On top of a crystal growth furnace, a geared motor turns a vertical screw through a coupling. The coupling needs a cover.
- The cover stands on two frame rails whose inner edges are 480 mm apart. A slot in each rail, 255 mm from the middle, takes M6 nuts anywhere along it.
- In front it meets a cross beam whose top is 185 mm above the rails; its underside is 125 mm above them. A sheet 28 mm behind the beam rises to the height of that underside and leaves the gap between them open. A window in the sheet, 280 mm wide, reaches up to 14 mm above the rails. A roof sheet begins 205 mm behind the beam.
- The motor's axis is in the middle, 75 mm behind the beam. Coupling and stand reach 95 mm above the rails, and the stand's two cheeks, 74 mm wide over all, leave the coupling open in front and behind; the motor, 57 mm square, continues to 309 mm and may stay exposed.
- The cover must lift off upward with the motor in place.
- Five cables enter from above, behind the motor, through a bought grommet for a 32 mm hole.
- Warm air must leave to the rear, and fingers must stay out.
- Exposed metal is bonded to the frame.
- Make 30 a year.

I fold the hood from one laser-cut blank of 1.2 mm DC01 steel and powder-coat it. It has a top, two sides and a back, which do not keep fingers out at the front: they can pass through the 28 mm gap between beam and sheet, or through the sheet's window, and reach the coupling. A front wall on the hood would not stop them, as they could still come up from the window behind it. So I ask the stand's designer for two covers of 1.2 mm sheet, 74 × 71 mm, to close the stand in front and behind, each set right under the motor's plate and held by an M4 screw halfway up either cheek, clear of the plate's own screws. The cheeks are 72 mm high, so 1 mm stays open below. The rear cover needs a notch in its lower edge, 38 × 11 mm, because the flange of the screw's bearing stands out 1 mm there; this leaves 2 mm round the flange. The front cover goes on before the sheet. The hood clears both covers, but the drive must not run without them. The back stops just short of the sides at the corners, so nothing needs welding.

It is 175 mm high, 10 mm below the beam's top, and 205 mm deep, so it ends where the roof begins. The sides stand just outside the rails' inner edges, and feet folded outward carry four 6.6 mm holes over the slots.

The motor passes through a 64 mm square opening with 3.5 mm to spare on each side, so the hood lifts off over it. The grommet's 32 mm hole is 100 mm behind the motor's axis.

Sixteen upright slots in the back, 70 × 5 mm, give about 5500 mm² for the air and are too narrow for a finger. The screw seats are left unpainted, so that toothed washers there bond the hood to the frame.

The model, in build123d:

```python
"""Hood. Covers the growth drive behind the top beam; y = 0 is its open front."""

from collections import namedtuple
from build123d import *

UP = (0, 0, 1)
DOWN = (0, 0, -1)
RIGHT = (1, 0, 0)
BACK = (0, 1, 0)
FRONT = (0, -1, 0)
SIDES = (-1, 1)
CUT = Mode.SUBTRACT
CLEAR = {3: 3.4, 4: 4.5, 5: 5.5, 6: 6.6, 8: 9}
BAR = 60
HALF = BAR / 2
SLOT = 15
FRAME_X = 300
INNER_X = FRAME_X - BAR
SIDE_X = FRAME_X - HALF
POST_Y = 170
EAVE_Z = 1525
BAY_FRONT = POST_Y + HALF
PANEL_T = 1.2
HOOD_H, HOOD_DEPTH, HOOD_SCREWS, HOOD_ENTRY = 175, 205, (30, 170), (55, 175)
ENTRY_D = 32
RAIL_PITCH = 60
Support = namedtuple("Support", "journal stub collar rings pilot pitch flange square")  # a support unit and the screw's end in it
FK12 = Support(journal=12, stub=10, collar=19, rings=22, pilot=36, pitch=31.1, flange=54, square=44)
Bearing = namedtuple("Bearing", "bore outside width ring journal shoulder clear")  # a tail bearing, the screw's m5 journal and shoulder, and the hole under it
BEARING_6000 = Bearing(10, 26, 8, ring=15.1, journal=10.01, shoulder=12.4, clear=22)
OVERRUN = 3  # from each limit sensor's switching point to the hard stop
Stage = namedtuple("Stage", "name y foot head tail rail holes nut blocks flag range lead support bearing bolts")
GROWTH = Stage("Growth", y=275, foot=1007, head=1554, tail=1050, rail=(1084, 1544), holes=range(1104, 1544, RAIL_PITCH), nut=1268, blocks=(-70, 70), flag=-92,
               range=(-40 - OVERRUN, 160 + OVERRUN), lead=5, support=FK12, bearing=BEARING_6000,
               bolts=[(s * 21, EAVE_Z + t * SLOT) for s in SIDES for t in SIDES])


def at_z(z, points):
    return [(x, y, z) for x, y in points]


def facing(point, way, x_way=None):
    """A place whose z axis points along way."""
    return Plane(point, x_dir=x_way, z_dir=way).location


def rods(diameter, points, way, length, mode=Mode.ADD):
    with Locations([facing(p, way) for p in points]):
        Cylinder(diameter / 2, length, align=(Align.CENTER, Align.CENTER, Align.MIN), mode=mode)


def drill(diameter, points, way, depth):
    rods(diameter, points, way, depth, CUT)


def outline(points):
    """A polygon of (u, v) or (u, v, corner radius)."""
    with BuildSketch() as shape:
        Polygon(*[p[:2] for p in points], align=None)
        for u, v, radius in (p for p in points if len(p) == 3):
            fillet(shape.vertices().sort_by_distance((u, v, 0))[0], radius)
    return shape.sketch


def prism(points, axis, start, end, mode=Mode.ADD):
    """An outline drawn out along "x" (points are y, z), "y" (x, z) or "z" (x, y)."""
    plane, way = {"x": (Plane.YZ, RIGHT), "y": (Plane.XZ, BACK), "z": (Plane.XY, UP)}[axis]
    extrude(Pos(Vector(way) * min(start, end)) * (plane * outline(points)), abs(end - start), dir=way, mode=mode)


def rounded(u0, u1, v0, v1, radius):
    return [(u0, v0, radius), (u1, v0, radius), (u1, v1, radius), (u0, v1, radius)]


def folded(line, thickness):
    """The section of a sheet with square bends: line is one face, with the metal on its left. A third number is a bend's inside radius, else one thickness."""
    corners = [Vector(p[:2]) for p in line]
    lefts = [Vector(UP).cross(b - a).normalized() for a, b in zip(corners, corners[1:])]
    near, far = [line[0]], [tuple(corners[0] + lefts[0] * thickness)[:2]]
    for point, corner, before, after in zip(line[1:], corners[1:], lefts, lefts[1:]):
        inside = point[2] if len(point) == 3 else thickness
        turns_left = before.cross(after).Z > 0
        opposite = corner + (before + after) * thickness
        near.append((corner.X, corner.Y, inside + thickness * turns_left))
        far.append((opposite.X, opposite.Y, inside + thickness * (not turns_left)))
    return near + [line[-1], tuple(corners[-1] + lefts[-1] * thickness)[:2]] + far[::-1]


def slots(length, width, points, way, along, depth, mode=CUT):
    with BuildSketch(*[Plane(p, x_dir=along, z_dir=way) for p in points]) as shape:
        SlotOverall(length, width)
    extrude(shape.sketch, depth, dir=way, mode=mode)


x, bend = INNER_X + 0.5, 2 * PANEL_T
with BuildPart() as hood:
    prism(folded([(-SIDE_X, 0), (-x, 0), (-x, HOOD_H - PANEL_T), (x, HOOD_H - PANEL_T), (x, 0), (SIDE_X, 0)], PANEL_T), "y", 0, HOOD_DEPTH - bend - 1)
    prism(folded([(10, HOOD_H - PANEL_T), (HOOD_DEPTH - PANEL_T, HOOD_H - PANEL_T), (HOOD_DEPTH - PANEL_T, 0)], PANEL_T), "x", bend + 1 - INNER_X, INNER_X - bend - 1)
    prism(rounded(-32, 32, GROWTH.y - BAY_FRONT - 32, GROWTH.y - BAY_FRONT + 32, 5), "z", HOOD_H - PANEL_T, HOOD_H, CUT)
    drill(CLEAR[6], [(s * (SIDE_X - SLOT), y, 0) for s in SIDES for y in HOOD_SCREWS], UP, PANEL_T)
    slots(70, 5, [(x, HOOD_DEPTH, HOOD_H / 2) for x in range(-150, 151, 20)], FRONT, UP, PANEL_T)  # air outlet
    drill(ENTRY_D, at_z(HOOD_H, [HOOD_ENTRY]), DOWN, PANEL_T)

result = hood.part
```
